This is the insulating lower half of a 277/480 V surge protector base on an EN 60715 rail, 35 x 7.5 mm, 50,000 a year; x and y start at the rail's middle, z 6.5 mm behind its face. It holds 7 x 2 copper strips with 8.4 wide sockets at x ±17.8, y ±9 and ±27; a neutral bar crossing at y 18.2; wire cages 12 x 11 that sink 8.4 below z 21.2, their tongues 15.4, at x -34.6 on every y and at x 34.6, y 27; four 5.2 square sprung pins, 3.7 below each y; a 3.4 wide slide at x 9.2, z 17.9, whose 4 wide arm at y 0 moves 1.5 towards -y to press a switch on the board; a board at z 10, x 25 to 43.3, y -33.3 to -3.5, with a plug header 9.2 x 11.6 that hangs 7.5 below it at y -27.6, its face at x 43.6; and a 9 wide rail latch at y 0 with 3 mm of travel. A cover, 87.6 x 69.6 inside, snaps on by windows at x ±31 and under each of its 8 mm square wire entries at z 17.4, and takes 2.2 mm screws. Screwdrivers press with 100 N, which loads a rail lip with 50 N.

The part insulates live metal and also carries the rail load, so it is moulded in PA6-GF30 V0: glass for stiffness, V0 for flame.

The rail recess is 35.4 mm wide. Three hooks, each 5 mm wide, reach under one lip; their slot is 1.1 mm at the wall and flares by 12°, so that the base can swing off. A window in the floor lets the tool form the middle hook, and side slides form the outer two along with the side barbs.

Each cage runs in a tube that stops it turning with its screw. Draft thins the tube's walls from 1.4 mm at the foot to 1.0 mm at the mouth, and widens the play from 0.2 to 0.4 mm a side. A ledge at z 21.2 carries the strip, so the screwdriver's push goes into the floor.

Sprung keepers hold pins and slide until the cover is on. Each has a window beneath its barb, so it needs no slide in the tool. Screw bosses 4.4 mm across also guide the slide, against stepped ribs on its other side.

The part in CadQuery (millimetres):

```python
"""Carrier."""

import math
import cadquery as cq

DRAFT = 0.6
PLAY, SLACK = 0.2, 0.3
PITCH = 18
SLOTS = [(k - 1.5) * PITCH for k in range(4)]  # L1, L2, L3, N
GAPS = [y + PITCH / 2 for y in SLOTS[:3]]
SIDES = (-1, 1)
TERMINALS = [(-1, y) for y in SLOTS] + [(1, SLOTS[3])]  # three lines, neutral, ground
HALF_L = 45
WALL = 1.2
HEEL_X = 20
END_LOW = 4
DECK = 1.3
SEAT_HALF = 7.6
SOCKET_X = 17.8
TERMINAL_X = 34.6
ENTRY = 8
ENTRY_Z = 17.4
END_BARB = (4.6, 2.6)
SNAP_X, SNAP_Z, SNAP = 31, 10.7, (2.2, 3)
CODE_Y = 4.4
FIX_X = 5.1
FIX_PILOT = 1.9
PILOT_L = 7.5
BOSS_D = 4.4
BOSS_Z = 21.6
BOSS_CORING = 6
INNER_L = HALF_L - WALL
RAIL_Z, RAIL_HALF, RAIL_SLOT, HOOK_X, HOOK_Z = 6.5, 17.7, 1.1, 15.4, 3.8
FLOOR_Z, CARRIER_L, CARRIER_W, RIM_X = 8, 43.6, 34.6, 43.1
HOOK_Y, HOOK_L, HOOK_FLARE, RIM_Z, POCKET_Z, TUBE_Z = 31.1, 5, 12, 14, 20, 27
POCKET_T, TUBE_T, RIB_T, CORING_HALF = 1.3, 1.4, 1.2, 8.3
KEEPER_T, KEEPER_W, KEEPER_H, KEEPER_REACH, SHUT_OFF = 1.1, 2, 1.4, 0.75, 2.5
BULGE_X, BULGE_Z = 40.3, 1.7
STRIP_T, STRIP_W, STRIP_R, JAW_Z, LEG_X, FOOT_X = 2, 7, 1.6, 21.2, 23.4, 12.8
BRIDGE_Y = GAPS[2] + 0.2
LEAF_W = 8.4
CAGE_X = (-6, 5)
CAGE_W = 8.8
CAGE_T = 1.6
CAGE_R = 0.8
GUARD_H = 7
OPENING = 8.4
GUARD_X = CAGE_X[1] - CAGE_T - CAGE_R
GUARD_WELL_Z = JAW_Z - OPENING - GUARD_H - PLAY
SOCKET_Z, SCREW_Z = FLOOR_Z + STRIP_T, JAW_Z + STRIP_T
BRIDGE_Z = SOCKET_Z + STRIP_R
PIN_Y = -6.3
PIN_W = 5.2
RAMP_Z = 17.3
BUMP, BUMP_Z = (0.7, 1.6), 16.5
PIN_MIDDLE = PIN_Y + PIN_W / 2
SLIDE_X, SLIDE_W, SLIDE_Z, SLIDE_T, SLIDE_TRAVEL = 9.2, 3.4, 17.9, 2.1, 1.5
ARM_W = 4
POST_Y = 33.2
SLIDE_TOP = SLIDE_Z + SLIDE_T
BOARD_Z = 10
BOARD_T = 1.6
BOARD_X = (25, 43.3)
PEGS = [(27.5, -30.5), (27.5, -15)]
PEG_D = 1.8
SWITCH_Y = -ARM_W / 2 - SLIDE_TRAVEL  # the slide comes to rest on the switch, before the pins are fully down
PLUG_Y = -27.6
HEADER = (9.2, 11.6, 7.5)
LATCH_HALF = 4.5
FLANGE_HALF = 6.3
LATCH_Z = 3.7
LATCH_POST = (34.5, 36.5)
LATCH_STOP = 41
LIPS, LIP_W = (27.5, 35.5), 5


def tan(degrees):
    return math.tan(math.radians(degrees))


def span(middle, size):
    return middle - size / 2, middle + size / 2


def pos(x, y, z=0):
    return cq.Location((x, y, z))


def facing(side, y=0):
    """A place on the right (1), or turned to the left (-1)."""
    return cq.Location((0, y, 0), (0, 0, 1), 90 - 90 * side)


HERE = [pos(0, 0)]
EACH_SLOT = [pos(0, y) for y in SLOTS]
EACH_TERMINAL = [facing(side, y) for side, y in TERMINALS]
EACH_LIP = [pos(x, 0) * facing(side) for x in LIPS for side in SIDES]
PIN_KEEPERS = [facing(-1, y + PIN_MIDDLE) * pos(PIN_W / 2 + BUMP[0] + PLAY, 0, BUMP_Z + PLAY) for y in SLOTS]
SLIDE_KEEPERS = [facing(-1, y - SEAT_HALF + DECK + PLAY + KEEPER_W / 2) * pos(SLIDE_W / 2 + PLAY - SLIDE_X, 0, SLIDE_TOP + PLAY) for y in SLOTS[1::2]]
HOOK_TOP = [(-RAIL_HALF, RAIL_Z - RAIL_SLOT), (-HOOK_X, RAIL_Z - RAIL_SLOT - (RAIL_HALF - HOOK_X) * tan(HOOK_FLARE))]
GUARD_WELL = (TERMINAL_X + CAGE_X[1] - CAGE_T - PLAY, TERMINAL_X + CAGE_X[1] + PLAY), span(0, CAGE_W - CAGE_R)
WELL_X, WELL_Y, WELL_Z = CARRIER_L - HEADER[0] - 0.1, span(PLUG_Y, HEADER[1] + PLAY), BOARD_Z - HEADER[2] - 0.1


def put(tool, at):
    """A copy of the tool at each of the places."""
    return cq.Workplane().newObject([tool.val().moved(place) for place in at])


def rib(xs, ys, root, tip, at=HERE, draft=DRAFT, grow=0):
    """A drafted block at each of the places: xs by ys at its root, narrower at its tip."""
    length, width, height = abs(xs[1] - xs[0]) + grow, abs(ys[1] - ys[0]) + grow, abs(tip - root)
    lean = height * tan(draft)
    foot = cq.Plane(origin=(sum(xs) / 2, sum(ys) / 2, root), xDir=(1, 0, 0), normal=(0, -1 if tip > root else 1, 0))
    wedge = cq.Workplane(foot).wedge(length, height, width, lean, lean, length - lean, width - lean, centered=(True, False, True))
    return put(wedge, at)


def pocket(xs, ys, floor, mouth, at=HERE, draft=DRAFT):
    """A drafted hollow: xs by ys at its floor, wider at its mouth."""
    return rib(xs, ys, mouth, floor, at, draft, 2 * abs(mouth - floor) * tan(draft))


def block(xs, ys, zs, at=HERE):
    return rib(xs, ys, *zs, at, 0)


def prism(points, ys, at=HERE):
    """An outline of (x, z) points that runs from one y to the other."""
    outline = cq.Workplane("XZ", origin=(0, max(ys), 0)).polyline(points).close()
    return put(outline.extrude(abs(ys[1] - ys[0])), at)


def cone(bottom, top, zs, at):
    """A round post or hollow, given by its radii at the two heights."""
    return put(cq.Workplane(obj=cq.Solid.makeCone(bottom, top, zs[1] - zs[0], cq.Vector(0, 0, zs[0]))), at)


heel = (CARRIER_L - 0.1, END_LOW - PLAY)
cage_x, cage_w = (TERMINAL_X + CAGE_X[0] - PLAY, TERMINAL_X + CAGE_X[1] + PLAY), CAGE_W + 2 * CAGE_T + 2 * PLAY
bar_x, socket_w, toe = span(SOCKET_X, STRIP_W + SLACK), LEAF_W + SLACK, FOOT_X - SLACK / 2
back, front, mouth, sill = cage_x[0] - TUBE_T, cage_x[1] + TUBE_T, CARRIER_L - PLAY, ENTRY_Z - ENTRY / 2 - PLAY
rim_y, skirt_y, guide_y = CARRIER_W - 1.1, CARRIER_W - 1.3, FLANGE_HALF + PLAY

# Floor, rail recess, fixed hooks that flare so that the base swings off, and the bulge under the signal header
carrier = prism([(-CARRIER_L, FLOOR_Z), (-heel[0], heel[1]), (-HEEL_X, 0), (-RAIL_HALF - 0.1, 0), (-RAIL_HALF, RAIL_Z), (RAIL_HALF, RAIL_Z),
                 (RAIL_HALF, RAIL_Z - RAIL_SLOT), (RAIL_HALF + 1.2, 0.5), (HEEL_X, 0), heel, (CARRIER_L, FLOOR_Z)], span(0, 2 * CARRIER_W))
carrier = carrier.union(prism([(WELL_X - 1.3, 2), (WELL_X + 1, 0), (BULGE_X, 0), (heel[0], BULGE_Z), heel, (WELL_X - 1.3, heel[1])],
                              (-CARRIER_W, WELL_Y[1] + 2)))
hook = (
    cq.Workplane("XZ", origin=(0, HOOK_L / 2, 0))
    .polyline([(-RAIL_HALF - 1, 0), (-RAIL_HALF - 1, RAIL_Z - RAIL_SLOT), *HOOK_TOP, (-HOOK_X, HOOK_Z)])
    .sagittaArc((-RAIL_HALF - 1, 0), 0.8)
    .close()
    .extrude(HOOK_L)
)
carrier = carrier.union(put(hook, [pos(0, k * HOOK_Y) for k in (-1, 0, 1)]))
carrier = carrier.cut(pocket((-RAIL_HALF, -HOOK_X), span(0, HOOK_L), RAIL_Z - RAIL_SLOT, FLOOR_Z, draft=3))  # window over the middle hook
for y in SLOTS:  # coring of the feet
    carrier = carrier.cut(pocket((-HALF_L, -RAIL_HALF - 1.6), (max(y - CORING_HALF, -skirt_y), min(y + CORING_HALF, skirt_y)), RAIL_Z, -0.1))
for x, ys in ((WELL_X - 1.3, (-skirt_y, WELL_Y[1] + 2)), (HALF_L, (WELL_Y[1] + 1.3, -guide_y - 1.5)), (HALF_L, (guide_y + 1.5, skirt_y))):
    carrier = carrier.cut(pocket((HEEL_X + PLAY, x), ys, RAIL_Z, -0.1))

# Latch channel with its lips, outer stops and spring post
carrier = (
    carrier.cut(pocket((RAIL_HALF - 1, HALF_L), span(0, 2 * guide_y), RAIL_Z, -0.1))
    .union(block(span(0, LIP_W), (LATCH_HALF + PLAY, guide_y + RIB_T), (LATCH_Z - 1.5, LATCH_Z), EACH_LIP))
    .cut(pocket(span(0, LIP_W), (LATCH_HALF + PLAY, guide_y), LATCH_Z, FLOOR_Z, EACH_LIP, 3))
)
for side in SIDES:
    carrier = carrier.union(block((LATCH_STOP, RIM_X), (side * (LATCH_HALF + PLAY), side * (guide_y + RIB_T)), (LATCH_Z + PLAY, RAIL_Z)))
carrier = carrier.union(block(LATCH_POST, span(0, 3.2), (LATCH_Z + 0.1, RAIL_Z)))

# Rims with the barbs for the cover
carrier = carrier.union(rib(span(0, 2 * RIM_X), (rim_y, CARRIER_W), FLOOR_Z, RIM_Z, [facing(side) for side in SIDES]))
barb = (
    cq.Workplane("YZ", origin=(SLACK - SNAP[0] / 2, 0, 0))
    .polyline([(CARRIER_W + y, SNAP_Z + z) for y, z in ((-0.3, PLAY), (0.7, PLAY), (0.7, 0.8), (-0.3, SNAP[1]))])
    .close()
    .extrude(SNAP[0] - 2 * SLACK)
)
carrier = carrier.union(put(barb, [facing(side) * pos(x, 0) for side in SIDES for x in (-SNAP_X, SNAP_X)]))

# Each terminal: a tube for the cage, cheeks that lead the wire in, a pocket for strip and socket, and a well for the guard
carrier = (
    carrier.union(rib((back, front), span(0, cage_w + 2 * TUBE_T), FLOOR_Z, TUBE_Z, EACH_TERMINAL))
    .union(rib((front - 1, mouth), span(0, ENTRY + 2 * PLAY + 2 * TUBE_T), FLOOR_Z, SCREW_Z, EACH_TERMINAL))
    .union(rib((toe - POCKET_T, back + 1), span(0, socket_w + 2 * POCKET_T), FLOOR_Z, POCKET_Z, EACH_TERMINAL))
    .union(rib(*GUARD_WELL, RAIL_Z, GUARD_WELL_Z - RIB_T, EACH_TERMINAL, grow=2 * RIB_T))
)
for xs, width, floor in ((cage_x, cage_w, FLOOR_Z), ((toe, back), socket_w, FLOOR_Z), ((back - 1, TERMINAL_X), STRIP_W + SLACK, JAW_Z),
                         ((TERMINAL_X, CARRIER_L), ENTRY + 2 * PLAY, sill), ((front - PLAY, mouth - 1.1), ENTRY, FLOOR_Z)):
    carrier = carrier.cut(pocket(xs, span(0, width), floor, TUBE_Z, EACH_TERMINAL))
carrier = carrier.cut(block(*GUARD_WELL, (GUARD_WELL_Z, FLOOR_Z), EACH_TERMINAL))
carrier = carrier.union(rib((LEG_X + STRIP_T + PLAY, back + 1), span(0, RIB_T), FLOOR_Z, JAW_Z - STRIP_R, EACH_TERMINAL))
carrier = carrier.union(rib((back + 0.5, TERMINAL_X + GUARD_X), span(0, RIB_T), FLOOR_Z, JAW_Z - OPENING - CAGE_T,
                            [place * pos(0, side * (CAGE_W / 2 - CAGE_T)) for place in EACH_TERMINAL for side in SIDES]))  # the open cage stands on these
carrier = carrier.union(prism([(mouth - 0.3, FLOOR_Z), (INNER_L + 0.6, FLOOR_Z), (INNER_L + 0.6, FLOOR_Z + 0.6), (mouth - 0.3, FLOOR_Z + END_BARB[1])],
                              span(0, END_BARB[0]), EACH_TERMINAL))  # holds the cover's end down when a screw is backed against it

# Pin guides and screw bosses
carrier = carrier.union(rib(span(0, PIN_W + SLACK), span(PIN_MIDDLE, PIN_W + SLACK), FLOOR_Z, RAMP_Z, EACH_SLOT, grow=2 * RIB_T))
for xs, ys in ((span(0, PIN_W + SLACK), span(PIN_MIDDLE, PIN_W + SLACK)), (span(0, 2.4), (PIN_MIDDLE, 1)), ((-PIN_W, 0), span(PIN_MIDDLE, KEEPER_W + 2))):
    carrier = carrier.cut(pocket(xs, ys, FLOOR_Z, SLIDE_Z, EACH_SLOT))
bosses = [(FIX_X, y + CODE_Y) for y in SLOTS]
each_boss = [pos(x, y) for x, y in bosses]
carrier = (
    carrier.union(cone(1.05, 0.8, (FLOOR_Z, FLOOR_Z + 1.5), [pos(0, y + PIN_MIDDLE) for y in SLOTS]))
    .union(cone(BOSS_D / 2 + 0.14, BOSS_D / 2, (FLOOR_Z, BOSS_Z), each_boss))
    .cut(cq.Workplane(origin=(0, 0, BOSS_Z)).pushPoints(bosses).circle(FIX_PILOT / 2).extrude(-PILOT_L))
    .cut(cone(1.2, 1.1, (RAIL_Z, RAIL_Z + BOSS_CORING), each_boss))
)

# Springy keepers hold the pins and the slide in until the cover is on
for places in (PIN_KEEPERS, SLIDE_KEEPERS):
    root = FLOOR_Z - places[0].toTuple()[0][2]
    carrier = carrier.union(prism([(0, root), (KEEPER_T - root * tan(SHUT_OFF), root), (KEEPER_T - 0.1, KEEPER_H), (0, KEEPER_H),
                                   (-KEEPER_REACH, 0.3), (-KEEPER_REACH, 0)], span(0, KEEPER_W), places))
# The room under each keeper's barb goes through the floor
for places in (PIN_KEEPERS, SLIDE_KEEPERS):
    carrier = carrier.cut(pocket((-KEEPER_REACH - PLAY, 0), span(0, KEEPER_W + PLAY), 0, RAIL_Z - places[0].toTuple()[0][2], places, SHUT_OFF))

# Trough of the neutral bar, with notches for its bridge and the slide's arm
trough = SLOTS[0] - socket_w / 2
carrier = (
    carrier.union(rib(bar_x, (trough, BRIDGE_Y - SLACK), FLOOR_Z, POCKET_Z, grow=2 * POCKET_T))
    .cut(pocket(bar_x, (trough, BRIDGE_Y + STRIP_T), FLOOR_Z, POCKET_Z))
    .cut(pocket((SLIDE_X, SOCKET_X), span(BRIDGE_Y, STRIP_T + SLACK), BRIDGE_Z, POCKET_Z))
    .cut(pocket(span(-LEG_X - STRIP_T / 2, STRIP_T + SLACK), (BRIDGE_Y, SLOTS[3]), BRIDGE_Z, POCKET_Z))
    .cut(block(span(SOCKET_X, 12), (SWITCH_Y - SLACK, ARM_W / 2 + 2 * SLACK), (SLIDE_Z - 0.1, POCKET_Z)))
)

# The slide runs on stepped ribs, between them and the screw bosses; its spring bears on a post
steps = [pos(0, y + CODE_Y) for y in SLOTS[::2]]
carrier = carrier.union(rib((FIX_X + BOSS_D / 2 - SLACK, bar_x[0] - 0.5), span(0, RIB_T), FLOOR_Z, SLIDE_Z - 0.1, steps))
carrier = carrier.union(rib((SLIDE_X + SLIDE_W / 2, bar_x[0] - 0.5), span(0, RIB_T), FLOOR_Z, POCKET_Z, steps))
for x, top in ((SLIDE_X, SLIDE_Z - 0.1), (SLIDE_X + SLIDE_W / 2, POCKET_Z)):
    carrier = carrier.union(rib((x, toe - 0.5), span(SLOTS[3] - 2, RIB_T), FLOOR_Z, top))
carrier = carrier.union(rib((FIX_X, SLIDE_X + SLIDE_W / 2), (POST_Y - 0.1, POST_Y + RIB_T), FLOOR_Z, POCKET_Z))

# Well of the header, ledges and pegs of the board
pegs = cq.Workplane(origin=(0, 0, FLOOR_Z)).pushPoints(PEGS)
carrier = (
    carrier.cut(pocket((WELL_X, HALF_L), WELL_Y, WELL_Z, RIM_Z))
    .union(block((WELL_X, BOARD_X[1]), span(0, RIB_T), (FLOOR_Z, BOARD_Z), [pos(0, WELL_Y[1] + 0.8), pos(0, -guide_y - 1.5)]))
    .union(pegs.circle(1.6).extrude(BOARD_Z - FLOOR_Z))
    .union(cq.Workplane(origin=(0, 0, FLOOR_Z)).pushPoints(PEGS).circle(PEG_D / 2).extrude(BOARD_Z + BOARD_T + 0.6 - FLOOR_Z))
)

result = carrier
```
